The rear opening of a robot's spring balancer is Ø68 mm and 20 mm deep, in a flat face with six M6 threads on Ø90. It needs a cover that does two jobs. In service it keeps out dust and spray, and the springs do not touch it. At assembly a long M16 screw, driven through its centre, pushes the balancer's rod forward against the springs with about 4 kN until the housing's pivot pins can be fitted. That hole is afterwards shut with a short M16 screw. The cover is set in sealant, and must still come off for repair; 300 are needed a year.

Assembly sets the strength here, since the cover is also the nut of a jack. It is turned from solid C45 and left without a recess, so the M16 thread runs through flange and spigot together, 21 mm or 1.3 times its diameter.

The jack's 4 kN pulls on six M6 screws, less than 0.7 kN each. Their heads sit in counterbores in a flange of Ø104, 10 mm thick.

The spigot is Ø67.84 and 11 mm long. It centres the thread on the rod, so the jack pushes straight, and it uses about half the depth of the opening. Two M6 jacking threads, on the screws' circle, lift the cover off its sealant. The rims are chamfered and the outside is painted.

The model, in CadQuery:

```python
"""Barrel cap."""

import cadquery as cq

CAP_PLAY = 0.16  # comes off the spigot of a cap or cover
FINE_BREAK = 0.3
CLEAR = 6.6
HEAD = 10  # ISO 4762
BEARING_OD = 68
CAP_D, THICK, CIRCLE, SCREWS, SCREW, SPIGOT = 104, 10, 90, 6, 6, 11
JACK = 16

flange = (
    cq.Workplane("XY")
    .circle(CAP_D / 2)
    .extrude(THICK)
    .faces(">Z").edges().chamfer(1)
    .faces("<Z").edges().chamfer(0.5)
)
spigot = (
    cq.Workplane("XY")
    .circle((BEARING_OD - CAP_PLAY) / 2)
    .extrude(-SPIGOT)
    .faces("<Z").edges().chamfer(0.5)
)
body = flange.union(spigot)

# screws
body = (
    body.faces(">Z").workplane(origin=(0, 0, THICK))
    .polarArray(CIRCLE / 2, 0, 360, SCREWS)
    .cboreHole(CLEAR, HEAD + 1, SCREW + 0.5)
)

# jacking holes
body = (
    body.faces(">Z").workplane(origin=(0, 0, THICK))
    .polarArray(CIRCLE / 2, 90, 360, 2)
    .hole(SCREW)
)

# The chamfer in the mouths of holes.
body = body.faces(">Z").edges().filter(lambda e: e.radius() < CIRCLE / 4).chamfer(FINE_BREAK)

# jack thread
result = body.faces(">Z").workplane(origin=(0, 0, THICK)).hole(JACK)
```
